In each finger of a prosthetic hand a link carries the closing force past the first bone to the second, and a cover rides on its back. Origin at the knuckle, x along the straight finger, z toward the palm side, in mm. The link turns on two 2 mm pins, at (−14.85, −14.85) in a crank and at (36.9, −7.6) in the second bone, between cheeks 9.4 apart at both. It pushes and pulls with up to 14 N. When the finger curls, the line between the pins comes within 5.5 of the middle joint at (40, 0), whose hub has a radius of 4.5 and lies in the link's own width. The cover sits on a plane at z = −17.5, with its screw at x = 6 reaching 5.1 into the link and a key 4.5 × 5 × 0.8. 40 a year.

A straight bar fails here. With eyes of 2.8 mm radius its edge would come within 5.5 − 2.8 = 2.7 mm of the middle joint, inside the 4.5 mm hub. So the link has a knee at (31, −11.5), 3 mm outside the pin line, and passes the hub.

Behind the knee the body deepens to a flat back at z = −17.5. It is about 7 mm deep at the cover's screw, enough for the pilot hole with over 1 mm left beyond it. A pocket 9.1 × 5.1 mm takes the cover's key and holds the cover straight on its one screw. A 4.5 × 5 mm key with 0.2 mm of play on every side could turn almost 5°, which is 2 mm sideways at the cover's rear end, 25 mm behind the screw. So the cover's designer is asked to lengthen the key to 9 mm, with the boss under all of it. With 0.05 mm on each side it can turn 0.6°, or 0.3 mm at that end; a key that prints tight is eased with a file. The pocket is 1 mm deep, 0.2 mm more than the key is high, so the cover still seats on the flat.

The link is 9 mm wide, which leaves 0.2 mm to each cheek. Both holes are drilled 2.1 mm to turn on their pins.

The whole piece is one side view, so it is printed on its side in ABS. The pivot holes stand upright, the 14 N runs along the layers, and no supports are needed.

CAD program (FreeCAD, mm):

```python
"""Drive link."""

import math
import FreeCAD as App
import Part
from FreeCAD import Vector

RUN = 2.1
PILOT = 1.6
LEAD_IN = 0.3
PLAY = 0.2  # between printed faces that slide, and under the cover's key
KEY_FIT = 0.05  # round the cover's key, so that it hardly turns
SLOT = 2.5  # half the slot in the first bone's end; the link itself has none
INNER = (SLOT, 4.5)  # from the finger's middle plane outward; the second is the link's half width
EYE = 2.8


def polar(radius, degrees, centre=(0, 0)):
    return (centre[0] + radius * math.cos(math.radians(degrees)), centre[1] + radius * math.sin(math.radians(degrees)))


MIDDLE_JOINT = (40, 0)
CRANK_ANGLE, CRANK_R, LUG_ANGLE, LUG_R = -135, 21, -112, 8.2
CRANK_PIN, LUG_PIN = polar(CRANK_R, CRANK_ANGLE), polar(LUG_R, LUG_ANGLE, MIDDLE_JOINT)
LINK_SEAT, LINK_BELLY, LINK_SCREW = -17.5, (-2, 14), (6, -20.4)
LINK_KNEE = (31, -11.5)  # passes the bent middle joint's hub
BACK_KEY = (9, 5, 0.8)  # length, width and height of the key that locates the cover


def side(spot, y=0):
    """The place of a side view's point (x, z)."""
    return Vector(spot[0], y, spot[1])


def outline(*eyes):
    """A flat shape stretched anticlockwise round circles (x, z, radius); radius 0 is a corner."""
    after = eyes[1:] + eyes[:1]
    normals = [math.degrees(math.atan2(b[1] - a[1], b[0] - a[0]) - math.acos((a[2] - b[2]) / math.dist(a[:2], b[:2]))) for a, b in zip(eyes, after)]
    edges = []
    for k, (a, b) in enumerate(zip(eyes, after)):
        if a[2]:
            turn = (normals[k] - normals[k - 1]) % 360
            edges.append(Part.Arc(*[side(polar(a[2], normals[k - 1] + turn * t, a)) for t in (0, 0.5, 1)]).toShape())
        edges.append(Part.LineSegment(side(polar(a[2], normals[k], a)), side(polar(b[2], normals[k], b))).toShape())
    return Part.Face(Part.Wire(edges))


def across(shape, half):
    """A side view (x, z), extruded to a half width each way."""
    return shape.translated(Vector(0, -half, 0)).extrude(Vector(0, 2 * half, 0))


def pin_hole(spot, d, half):
    """A hole across, with a lead-in at both mouths."""
    hole = Part.makeCylinder(d / 2, 2 * half + 2, side(spot, -half - 1), Vector(0, 1, 0))
    mouths = [
        Part.makeCone(d / 2 + LEAD_IN, d / 2 - LEAD_IN, 2 * LEAD_IN, side(spot, y), Vector(0, inward, 0))
        for y, inward in ((-half, 1), (half, -1))
    ]
    return [hole] + mouths


def pilot(spot, length, beyond_tip=0.6):
    """The pilot hole for a screw of this length whose head bears at this place, entering from below."""
    return Part.makeCylinder(PILOT / 2, length + beyond_tip, side(spot))


def back_key(screw, seat, grow):
    """The pocket in the link for the key on the cover's boss."""
    length, width, height = BACK_KEY
    return Part.makeBox(
        length + 2 * grow,
        width + 2 * grow,
        0.5 + height + PLAY,
        Vector(screw[0] - length / 2 - grow, -width / 2 - grow, seat - 0.5),
    )


part = across(outline((*CRANK_PIN, EYE), *[(x, LINK_SEAT, 0) for x in LINK_BELLY], (*LINK_KNEE, EYE)), INNER[1])
part = part.fuse(across(outline((*LINK_KNEE, EYE), (*LUG_PIN, EYE)), INNER[1])).removeSplitter()
part = part.cut(back_key(LINK_SCREW, LINK_SEAT, KEY_FIT))
part = part.cut(pilot(LINK_SCREW, 8))
for spot in (CRANK_PIN, LUG_PIN):
    for tool in pin_hole(spot, RUN, INNER[1]):
        part = part.cut(tool)

result = part.removeSplitter()
Part.show(result)
```
